The pinion takes power from a recorder's capstan, turning at 455 rpm, to acetal idlers of 48 teeth, module 0.5 and 20 degrees, whose axes lie 16.5 mm from its own; it must slip on the shaft at about 5.2 mN m when the tape ends. Heights count from the lower face of the lower idler: idlers run from 0 to 1.6 and from 2.6 to 4.2 mm. The shaft carries a collar of 5 mm diameter from 0 to 0.4 mm and a 3.2 mm sleeve above it; a coil spring of 4.8 mm outside diameter stands on the collar, needs a length of 3 mm, and pushes the pinion up with 3.6 N against a driving felt of 7.6 mm outside diameter at 4.2 mm, within a recess 11 mm across. The yearly need is 100,000.

An axis distance of 16.5 mm at module 0.5 leaves 66 - 48 = 18 teeth. One toothed body, 4.2 mm tall, serves both idlers. It is moulded in nylon (PA6), which runs better against acetal than acetal does against itself. At 5.2 mN m the tooth force is 5.2/4.5 = 1.2 N, which is light for teeth 1.6 mm wide in mesh.

The spring sits inside. A 5.2 mm recess runs up to 3.4 mm and leaves the spring its 3 mm above the collar. The 0.8 mm roof takes the spring below and rubs on the felt above. The pinion is guided at both ends, by the roof's 3.4 mm bore on the sleeve and by the recess on the collar, each with 0.2 mm of play. Between recess and tooth roots 1.3 mm of wall remains.

The gate sits on a tooth's upper end, outside the felt, where its stub cannot tear it.

CAD program (CadQuery, mm):

```python
"""Pinion. Its lower end, height 0 in the brief, lies at z = 19.6."""

from math import acos, cos, degrees, pi, radians, sin, tan
import cadquery as cq

DRAFT = 0.6
WIND_Z, PLAY_Z = (19.6, 21.2), (22.2, 23.8)  # the planes of the lower and the upper idler
MODULE = 0.5
PINION_N = 18
SLEEVE_D = 3.2
HUB_D = 5
PINION_ROOF = 23


def polar(radius, angle):
    return radius * cos(radians(angle)), radius * sin(radians(angle))


def rod(d, z, draft=0):
    return cq.Workplane("XY", origin=(0, 0, z[0])).circle(d / 2).extrude(z[1] - z[0], taper=draft)


def gear(teeth, z):
    """Involute teeth of 20 degrees, thinned for backlash, with a tooth on +x."""
    pitch = MODULE * teeth / 2
    base, root, tip = pitch * cos(radians(20)), pitch - 1.25 * MODULE, pitch + 0.9 * MODULE
    involute = lambda r: tan(acos(min(1, base / r))) - acos(min(1, base / r))
    half = lambda r: degrees((pi * MODULE / 2 - 0.1) / (2 * pitch) + involute(pitch) - involute(r))
    outline = cq.Workplane("XY", origin=(0, 0, z[0])).moveTo(*polar(root, half(root) - 360 / teeth))
    for k in range(teeth):
        rise, fall = [[polar(r, 360 * k / teeth + side * half(r)) for r in (root, pitch, tip)] for side in (-1, 1)]
        outline = (
            outline.lineTo(*rise[0])
            .threePointArc(rise[1], rise[2])
            .lineTo(*fall[2])
            .threePointArc(fall[1], fall[0])
        )
    return outline.close().extrude(z[1] - z[0])


result = (
    gear(PINION_N, (WIND_Z[0], PLAY_Z[1]))
    .cut(rod(SLEEVE_D + 0.2, (WIND_Z[0], PLAY_Z[1])))
    .cut(rod(HUB_D + 0.2, (WIND_Z[0], PINION_ROOF), draft=DRAFT))
)
```
